Under a toy drone's nose hangs a small camera in a two-part housing. This is the upper part. Datum: the drone's centre line and the housing's seam; y forward.

- Drone's belly: flat, 8.5 mm above the seam. A 3 mm pin at (0, 5) stands 2.2 mm down. Screw pilots at (±17.6, 6) take 1.4 x 6 mm screws from below.
- Lower part: outline 29 x 30 mm, centred at y = 13.5, corners of 7 mm radius. Its two 1.4 x 6 mm screws come up through the camera board, to 4.6 mm above the seam.
- Camera board: 23 x 16 x 0.8 mm, in the seam's plane, screw holes at (±9, 10.5). A shield on it stands 2.4 mm up.
- A 14 mm ball in the front, centred at y = 26.9, with side lugs that must not turn upward past 1.8 mm.
- A flat three-wire lead, 2 mm wide and 0.6 mm thick, leaves at the rear right corner.
- The whole camera weighs about 6.5 g; 100,000 a year.

The camera should come off the drone as one closed unit, so the screws to the belly must not be those that close the housing. I put them in two ears outside the walls. Each ear has a 3 mm well from below that leaves 1 mm under the screw's head, so 5 mm of screw reaches the belly. A 3.2 mm hole takes the pin and locates the housing.

The cover is ABS with 1.1 mm walls, which hold small screws well. Two bosses come down to the camera board, 0.4 mm above the seam. The screws from the lower part pass through the board into them, and so clamp the board and close the housing together.

The front has half of a 14.2 mm opening for the ball, with a rib each side that stops its lugs. At the rear corner half of a 0.5 mm slit pinches the lead. Everything opens toward the seam, so a plain two-part mould makes it.

The model, in FreeCAD:

```python
"""Camera top."""

import math

import FreeCAD as App
import Part
from FreeCAD import Vector

PLATE = 1.0
DRAFT = 0.6
GAP = 0.1  # between mouldings that only locate each other
PILOT, CLEAR, WELL, BOSS = 1.1, 1.6, 3, 2.8
TAB = 1  # the floor of an ear's well, under the screw's head
CAMERA_W, CAMERA_L, CAMERA_H, CAMERA_Y, CAMERA_CORNER, CAMERA_ROUND = 29, 30, 17, 13.5, 7, 3
CAMERA_WALL, CAMERA_PIN, CAMERA_PIN_Y = 1.1, 3, 5  # a pin on the belly locates it
BALL_D = 14
BALL_Y = 26.9
BALL_BACK = 2.8
CAMERA_BOARD = (23, 16, 0.8)
CAMERA_SCREW_X = 9
CAMERA_BOARD_Y, CAMERA_LEAD = 10.5, (2.4, 0.5)  # a slit between the halves pinches the lead, at the rear right corner
CAMERA_EXIT = App.Placement(
    Vector(CAMERA_W / 2 - CAMERA_CORNER, CAMERA_Y - CAMERA_L / 2 + CAMERA_CORNER, 0),
    App.Rotation(Vector(0, 0, 1), -45),
)
EAR_X, EAR_Y = 17.6, 6
EYE_STOPS = 1.8  # two ribs end at this height, beside the eye's lugs


def post(d, root, tip, at=(0, 0), draft=DRAFT):
    """A round boss or core pin, d across at its tip and drafted toward its root."""
    height = abs(tip - root)
    grow = height * math.tan(math.radians(draft))
    base, way = Vector(at[0], at[1], root), Vector(0, 0, math.copysign(1, tip - root))
    if draft:
        return Part.makeCone(d / 2 + grow, d / 2, height, base, way)
    return Part.makeCylinder(d / 2, height, base, way)


def rectangle(x0, x1, y0, y1, z):
    return Part.makePolygon([Vector(x0, y0, z), Vector(x1, y0, z), Vector(x1, y1, z), Vector(x0, y1, z), Vector(x0, y0, z)])


def rib(x0, x1, y0, y1, root, tip, draft=DRAFT):
    """A rib or pocket with these sides at its tip, drafted toward its root."""
    grow = abs(tip - root) * math.tan(math.radians(draft))
    x0, x1 = sorted((x0, x1))
    y0, y1 = sorted((y0, y1))
    return Part.makeLoft(
        [rectangle(x0 - grow, x1 + grow, y0 - grow, y1 + grow, root), rectangle(x0, x1, y0, y1, tip)],
        True,
        True,
    )


def both_sides(shapes):
    return [*shapes, *(shape.mirror(Vector(0, 0, 0), Vector(1, 0, 0)) for shape in shapes)]


def rounded_rectangle(w, l, r, z):
    x, y = w / 2 - r, l / 2 - r
    centres = [
        Vector(x, CAMERA_Y + y, z),
        Vector(-x, CAMERA_Y + y, z),
        Vector(-x, CAMERA_Y - y, z),
        Vector(x, CAMERA_Y - y, z),
    ]
    out = [Vector(r, 0, 0), Vector(0, r, 0), Vector(-r, 0, 0), Vector(0, -r, 0)]
    edges = []
    for i in range(4):
        j = (i + 1) % 4
        edges.append(Part.makeCircle(r, centres[i], Vector(0, 0, 1), 90 * i, 90 * (i + 1)))
        edges.append(Part.LineSegment(centres[i] + out[j], centres[j] + out[j]).toShape())
    return Part.Wire(edges)


def camera_half(wall=0.0):
    w, l, r = CAMERA_W - 2 * wall, CAMERA_L - 2 * wall, CAMERA_CORNER - wall
    height = CAMERA_H / 2 - wall
    taper = height * math.tan(math.radians(2))
    half = Part.makeLoft(
        [rounded_rectangle(w, l, r, 0), rounded_rectangle(w - 2 * taper, l - 2 * taper, r - taper, height)],
        True,
        True,
    )
    rim = [e for e in half.Edges if e.CenterOfMass.z > height - 0.01]
    return half.makeFillet(CAMERA_ROUND - wall, rim)


def camera_openings():
    """The eye's opening and the lead's notch, which both halves share."""
    eye = Part.makeCylinder(BALL_D / 2 + GAP, 8, Vector(0, BALL_Y - 4, 0), Vector(0, 1, 0))
    width, height = CAMERA_LEAD
    lead = rib(CAMERA_CORNER - 2, CAMERA_CORNER + 1, -width / 2, width / 2, -height / 2, height / 2, 0)
    return [eye, lead.transformed(CAMERA_EXIT.toMatrix())]


def eye_stops():
    x = BALL_D / 2 + 0.3
    stops = both_sides([rib(x, x + CAMERA_WALL, BALL_Y - BALL_BACK, BALL_Y + 2, CAMERA_H / 2, EYE_STOPS)])
    body = camera_half(CAMERA_WALL / 2)
    return [stop.common(body) for stop in stops]


def make_camera_top():
    top, face = CAMERA_H / 2, CAMERA_BOARD[2] / 2
    ear = [
        post(WELL + 2 * PLATE, 0, top, (EAR_X, EAR_Y)),
        rib(CAMERA_W / 2 - 4, EAR_X, EAR_Y - PLATE, EAR_Y + PLATE, 0, top),
    ]
    lid = camera_half().multiFuse(both_sides(ear)).removeSplitter()
    lid = lid.cut(camera_half(CAMERA_WALL))
    bosses = both_sides([post(BOSS, top - CAMERA_WALL / 2, face, (CAMERA_SCREW_X, CAMERA_BOARD_Y))])
    lid = lid.multiFuse(eye_stops() + bosses).removeSplitter()
    holes = [
        post(PILOT, face, top - CAMERA_WALL, (CAMERA_SCREW_X, CAMERA_BOARD_Y), 0),
        post(WELL, 0, top - TAB, (EAR_X, EAR_Y)),
        post(CLEAR, 0, top, (EAR_X, EAR_Y), 0),
    ]
    pin = post(CAMERA_PIN + 2 * GAP, top - 2, top, (0, CAMERA_PIN_Y), 0)
    for hole in [*both_sides(holes), *camera_openings(), pin]:
        lid = lid.cut(hole)
    return lid.removeSplitter()


result = make_camera_top()
Part.show(result)
```
